A robot's parcel tray tips on two arms. Design the shaft on which both arms turn and which keeps them level with each other.

Datum: the shaft's middle; x along its axis, front positive.
- Two spherical plain bearings, bore 12 mm, inner rings 10 mm wide, centred at x = ±25. The front one must locate the shaft. The rear one must float, because the frame's width varies.
- Two arms, 10 mm thick, bore 12 mm, with inner faces at x = ±37. Each hub has a 4 mm cross hole at mid-thickness.
- A loose 7 mm sleeve fills the space between front bearing and front arm.
- A rod lifts the front arm only, with up to 420 N at x = 54.5. Of its 16 N m, half must reach the rear arm.
- The swing is 75°, many times an hour, without regular greasing.
- 2,000 a year.

The bearings and arms all want 12 mm, so the real choices are the material, the shoulder and how the arms stay level.

I turn the shaft from 15 mm bar of 420 stainless, bought tempered to 600 MPa, and grind the ends to 11.98 mm. The bar's own surface stays as the shoulder. Its front face stands 0.2 mm from the front bearing's ring; with the sleeve and arm on the other side, that locates the shaft. Its rear face stops 6 mm short of the rear bearing, which is free to float.

Two 4 mm cross holes at x = ±42 take pins through the arms. They are drilled in one plane, in one jig, and so set the arms level. Half the moment, 8 N m, loads each side of a pin with 8 / 0.012 = 670 N.

At the front bearing, 420 N × 29.5 mm over 170 mm³ is 73 MPa of bending, beside 24 MPa of twist. The length of 98 mm leaves 2 mm beyond each arm.

CAD program (FreeCAD, mm):

```python
"""Hinge shaft. The two cross holes lie in one plane, and so set the arms level with each other.

The origin is in the shaft's middle. The axis runs along z here: +z is the brief's +x, the front.
"""

import FreeCAD as App
import Part
from FreeCAD import Vector

LEAD_IN = 0.5
SHEET_T = 3
FRAME_X = 32
LINK_X, LINK_T = 37, 10  # inner face and thickness of the arms
HINGE_D, HINGE_L, HINGE_SHOULDER_D, HINGE_END_D, CROSS_PIN_D = 12, 98, 15, 11.98, 4  # f6 in bearings and arms; ISO 8752 spring pins
BEARING_W = 7
BEARING_BALL = (18, 10)
BEARING_DEEP = BEARING_W + LEAD_IN
BEARING_X = FRAME_X - SHEET_T - BEARING_DEEP + BEARING_W / 2
HINGE_SHOULDERS = (-14, BEARING_X - BEARING_BALL[1] / 2 - 0.2)  # the front bearing locates the shaft; the rear one floats, and takes up the frame's width
ARM_X = LINK_X + LINK_T / 2


def turned(*corners):
    """A body of revolution about z, from corners (r, z)."""
    points = [Vector(r, 0, z) for r, z in corners]
    profile = Part.Face(Part.makePolygon(points + points[:1]))
    return profile.revolve(Vector(0, 0, 0), Vector(0, 0, 1), 360)


r, collar, half, (rear, front) = HINGE_END_D / 2, HINGE_SHOULDER_D / 2, HINGE_L / 2, HINGE_SHOULDERS
shaft = turned((0, -half), (r - LEAD_IN, -half), (r, LEAD_IN - half), (r, rear), (collar, rear), (collar, front), (r, front), (r, half - LEAD_IN), (r - LEAD_IN, half), (0, half))
for z in (-ARM_X, ARM_X):
    shaft = shaft.cut(Part.makeCylinder(CROSS_PIN_D / 2, 2 * HINGE_D, Vector(0, -HINGE_D, z), Vector(0, 1, 0)))

result = shaft
Part.show(result)
```
